- Closes one end of an air valve's bore and backs the bumper that stops its spool.
- Datum: the valve body's end face, 51 mm square, with four 1/4-20 holes at ±18 mm both ways, 11.8 mm deep.
- The bore is 38 mm, with a lead-in for seals at its mouth.
- Down the bore, a liner ends 16.5 mm below the datum. On it lies a soft disc, 4.4 mm thick, to be held at 4 mm.
- The disc needs support round its edge and at its middle, where the spool strikes with 266 N.
- Inside: air at up to 7 bar, pulsing; no leak outwards.
- Removed for service with a spanner.
- 10,000 a year.

The spigot's length follows from the stack: 16.5 - 4 = 12.5 mm. The cap's flange seats on metal, so the disc is always squeezed by the same amount.

Air pushes the cap off with 0.7 x π x 19² = 794 N, about 200 N a screw, so strength doesn't govern. Even casting does. I die-cast it in A380 and hollow the spigot with a ring-shaped pocket, which leaves a wall to press on the disc's edge and a post behind its middle. The roof over the pocket is 4.5 mm thick.

The spigot is turned to 37.9 mm. It carries two O-rings of 34.5 x 2 mm in grooves 4 and 9 mm below the joint, with about 3 mm of wall left under them. Turning the grooves after casting leaves no parting line under the seals.

The flange is 51 mm square and 10 mm thick. Its four screw holes are cast to size with draft, 6.8 mm at the narrow end, and need no drilling.

The model, in FreeCAD:

```python
"""End cap."""

import math

import FreeCAD as App
import Part
from FreeCAD import Vector

STOCK = 0.5  # on machined faces of the die castings
SLIP_PLAY = 0.1
VALVE_END = 76.5
CAP_W = 51
CAP_T = 10
CAP_CLEAR = 6.8
CAP_BOLTS = [(i * 18, j * 18) for i in (-1, 1) for j in (-1, 1)]
SLEEVE_D = 38
SLEEVE_END = 60
CUSHION_T = 4
SPIGOT_L = VALVE_END - SLEEVE_END - CUSHION_T
CAP_RINGS = [4, 9]
RING_GROOVE = (34.7, 2.65)  # diameter and width for O-ring 34.5 x 2

Z = Vector(0, 0, 1)


def spin(corners):
    """Revolves a half section of (radius, height) corners."""
    points = [Vector(x, 0, z) for x, z in corners]
    return Part.Face(Part.makePolygon(points + points[:1])).revolve(Vector(), Z, 360)


def groove(body, places, d, width):
    """Ring grooves round the z axis, down to diameter d."""
    for z in places:
        body = body.cut(spin([(d / 2, z - width / 2), (d, z - width / 2), (d, z + width / 2), (d / 2, z + width / 2)]))
    return body


def drafted_bar(length, width, height, taper):
    """Bar along x, centred on the origin, with its long sides drafted."""
    w = width / 2
    top = w - height * math.tan(math.radians(taper))
    points = [Vector(-length / 2, y, z) for y, z in [(-w, 0), (w, 0), (top, height), (-top, height), (-w, 0)]]
    return Part.Face(Part.makePolygon(points)).extrude(Vector(length, 0, 0))


def drafted_pin(radius, height, taper, base=Vector(), direction=Z, angle=360):
    """Round pin, or a sector of it, that narrows along its direction."""
    top = radius - height * math.tan(math.radians(taper))
    return Part.makeCone(radius, top, height, base, direction, angle)


def fillet_top(body, radius):
    """Rounds all edges of the top face."""
    top = max(v.Z for v in body.Vertexes)
    edges = [e for e in body.Edges if all(abs(v.Z - top) < 1e-5 for v in e.Vertexes)]
    return body.makeFillet(radius, edges)


def cap_casting():
    corner_r = 2.5
    flat = CAP_W - 2 * corner_r
    bar = drafted_bar(flat, CAP_W, CAP_T + STOCK, 1.5)
    corner = drafted_pin(corner_r, CAP_T + STOCK, 1.5, Vector(flat / 2, flat / 2, 0), Z, 90)
    corners = [corner.rotated(Vector(), Z, a) for a in (0, 90, 180, 270)]
    plate = bar.fuse([bar.rotated(Vector(), Z, 90)] + corners).removeSplitter()
    plate = fillet_top(plate.translated(Vector(0, 0, -STOCK)), 1.5)

    r, end = SLEEVE_D / 2, -SPIGOT_L - STOCK
    spigot = spin([(0, 0), (r + 0.7, 0), (r + 0.4, end), (0, end)])
    pocket = fillet_top(spin([(4.1, end), (4.8, CAP_T - 4.5), (13.8, CAP_T - 4.5), (14.5, end)]), 1.5)

    slot_l, slot_w = 24, 3.2
    straight = slot_l - slot_w
    slot_end = drafted_pin(slot_w / 2, 4.5, 3, Vector(), Z, 180)
    slot_end = slot_end.rotated(Vector(), Z, -90).translated(Vector(straight / 2, 0, 0))
    slot = drafted_bar(straight, slot_w, 4.5, 3).fuse([slot_end, slot_end.rotated(Vector(), Z, 180)])
    slot = slot.removeSplitter().translated(Vector(0, r + 2.6, -STOCK))
    slots = [slot.rotated(Vector(), Z, a) for a in (0, 90, 180, 270)]

    bolts = [
        drafted_pin((CAP_CLEAR + 0.6) / 2, CAP_T + STOCK, 1.6, Vector(x, y, CAP_T), Vector(0, 0, -1))
        for x, y in CAP_BOLTS
    ]
    return plate.fuse(spigot).cut([pocket] + slots + bolts)


r = (SLEEVE_D - SLIP_PLAY) / 2
cap = cap_casting().common(
    spin([(0, CAP_T), (40, CAP_T), (40, 0), (r, 0), (r, 1 - SPIGOT_L), (r - 0.5, -SPIGOT_L), (0, -SPIGOT_L)])
)
cap = groove(cap, [-z for z in CAP_RINGS], *RING_GROOVE)

result = cap.removeSplitter()
Part.show(result)
```
